Inside an encoder, loose wires lie close to a spinning glass disc. One part should shield the disc and also hold the lamp and lens that shine through it. Heights are from the top of three standoffs that carry the part, on a 58 mm circle at 60, 180 and 300 degrees, with M3 studs through it.

- Disc: 46 mm across, at -10.1 to -8.6 mm. Its hub ends at -1.1.
- Lens: 10 mm across with a 1.5 mm edge; its focus lies 9.5 mm above its flat upper face. Lamp: a 4.7 mm can, entering from above, its chip 1 mm below its flange. Both are centred 18.5 mm from the axis at 120 degrees and must pass a 9 mm beam.
- A mask holder 24 mm wide stands at 120 degrees; its screw heads reach up to -7.7 mm.
- Plugs on the board below, 16 and 6 mm wide, start at least 25.5 mm out, at 0 and 79 degrees; they are fitted from above.
- The cap leaves 66 mm across and 20 mm above.
- Warm air, 2,000 a year.

Roof, skirt and lamp tower in one piece would take many cuts from solid, so at this volume I mould it. PBT-GF30 takes up little moisture, which keeps the lamp in the lens's focus; nylon would swell.

The roof is a 65 mm disc, 2 thick, with three 3.2 mm holes. A skirt of 47.4 mm bore hangs 11.5 mm down, past the disc's lower face, and clears its edge by 0.8 mm, as the draft widens the bore downward. It is open over 25 mm at the mask holder. Two notches in the roof, 22 and 8 mm wide, let the plugs through outside the skirt.

The tower is 12 mm high: 1.5 for the lens's edge, 9.5 to the focus and 1 from chip to flange. Its passage only narrows upward, from 10.1 mm through 9 to 4.8, so a single core pin forms both seats and keeps them in line. The tower's wall is 1.6 mm at the top and about 2 below. The skirt has 0.6 degrees of draft on each face, which thins it from 1.6 mm at the roof to 1.4.

The part in build123d (millimetres):

```python
"""Lamp yoke. A hood over the code disc: its tower holds lens and lamp, and its roof and skirt keep every wire off disc and hub."""

import math
from build123d import *

DRAFT = 1
THIN_DRAFT, MOULD_R = 0.6, 0.4  # draft of the skirt; half the fillet radius at the tower's foot
BODY_PCD = 58
STANDOFF_ANGLE = 60
LAMP_SOCKET_AT = (28.5, 79)
HEAD_R = 18.5
HEAD_ANGLE = 120
BEAM_D = 9
LENS_D = 10
LENS_EDGE_T = 1.5
LENS_BACK_FOCUS = 9.5
LAMP_D = 4.7
LAMP_CHIP_AT = 1
HOLDER_W = 24
YOKE_D, YOKE_T, YOKE_WALL, SKIRT_BORE, SKIRT_H, YOKE_NOTCHES = 65, 2, 1.6, 47.4, 11.5, (22, 8)  # notches for the board's plug and the lamp's


def tan(degrees):
    return math.tan(math.radians(degrees))


def polar(radius, degrees):
    return radius * math.cos(math.radians(degrees)), radius * math.sin(math.radians(degrees))


def circle_of(diameter, count, first):
    """The centres of a bolt circle."""
    return [polar(diameter / 2, first + 360 * k / count) for k in range(count)]


def chamfered(corners):
    """The points (diameter, z) of a turned section, with its chamfers worked out."""
    points = []
    for k, (d, z, *cut) in enumerate(corners):
        for other in (corners[k - 1], corners[(k + 1) % len(corners)]) if cut else ():
            part = cut[0] / math.hypot((other[0] - d) / 2, other[1] - z)
            points.append((d + (other[0] - d) * part, z + (other[1] - z) * part))
        points += [] if cut else [(d, z)]
    return points


def half_section(corners):
    with BuildSketch(Plane.XZ) as section:
        with BuildLine():
            Polyline(*[(d / 2, z) for d, z in chamfered(corners)], close=True)
        make_face()
    return section.sketch


STANDOFFS = circle_of(BODY_PCD, 3, STANDOFF_ANGLE)


def at_head(radial, across=0):
    """A place by the read head, in the encoder's coordinates."""
    return polar(math.hypot(radial, across), HEAD_ANGLE + math.degrees(math.atan2(across, radial)))


TOWER_H, SKIRT_D = LENS_EDGE_T + LENS_BACK_FOCUS + LAMP_CHIP_AT, SKIRT_BORE + 2 * YOKE_WALL
LENS_SEAT_D, LAMP_HOLE_D = LENS_D + 0.1, LAMP_D + 0.1
TOWER = [(0, YOKE_T), (LENS_SEAT_D + 2 * YOKE_WALL, YOKE_T), (LAMP_HOLE_D + 2 * YOKE_WALL, TOWER_H), (0, TOWER_H)]
LIGHT_WAY = [(0, 0), (LENS_SEAT_D, 0), (LENS_SEAT_D, LENS_EDGE_T), (BEAM_D, LENS_EDGE_T), (BEAM_D, YOKE_T + 1), (LAMP_HOLE_D, TOWER_H - 1.5), (LAMP_HOLE_D, TOWER_H), (0, TOWER_H)]

lean = 2 * SKIRT_H * tan(THIN_DRAFT)
with BuildPart() as tower:
    revolve(half_section(TOWER), Axis.Z)
with BuildPart() as light_way:
    revolve(half_section(LIGHT_WAY), Axis.Z)
with BuildPart() as yoke:
    revolve(half_section([(SKIRT_BORE, 0), (SKIRT_BORE + lean, -SKIRT_H), (SKIRT_D - lean, -SKIRT_H), (SKIRT_D, 0)]), Axis.Z)
    with BuildSketch():
        with PolarLocations(SKIRT_BORE / 2, 1, HEAD_ANGLE):
            Rectangle(HOLDER_W, HOLDER_W + 1)
    extrude(amount=-SKIRT_H, taper=-DRAFT, mode=Mode.SUBTRACT)
    with BuildSketch():
        Circle(YOKE_D / 2)
        for angle, width in zip((0, LAMP_SOCKET_AT[1]), YOKE_NOTCHES):
            with PolarLocations(SKIRT_D / 2 + 0.2 + 5, 1, angle):
                RectangleRounded(10, width, 1.5, mode=Mode.SUBTRACT)
        with Locations(*STANDOFFS):
            Circle(3.2 / 2, mode=Mode.SUBTRACT)
    extrude(amount=YOKE_T)
    with Locations(at_head(HEAD_R)):
        add(tower.part)
        fillet(yoke.edges(Select.LAST).filter_by(GeomType.CIRCLE).sort_by(SortBy.RADIUS)[-1], 2 * MOULD_R)
        add(light_way.part, mode=Mode.SUBTRACT)

result = yoke.part
```
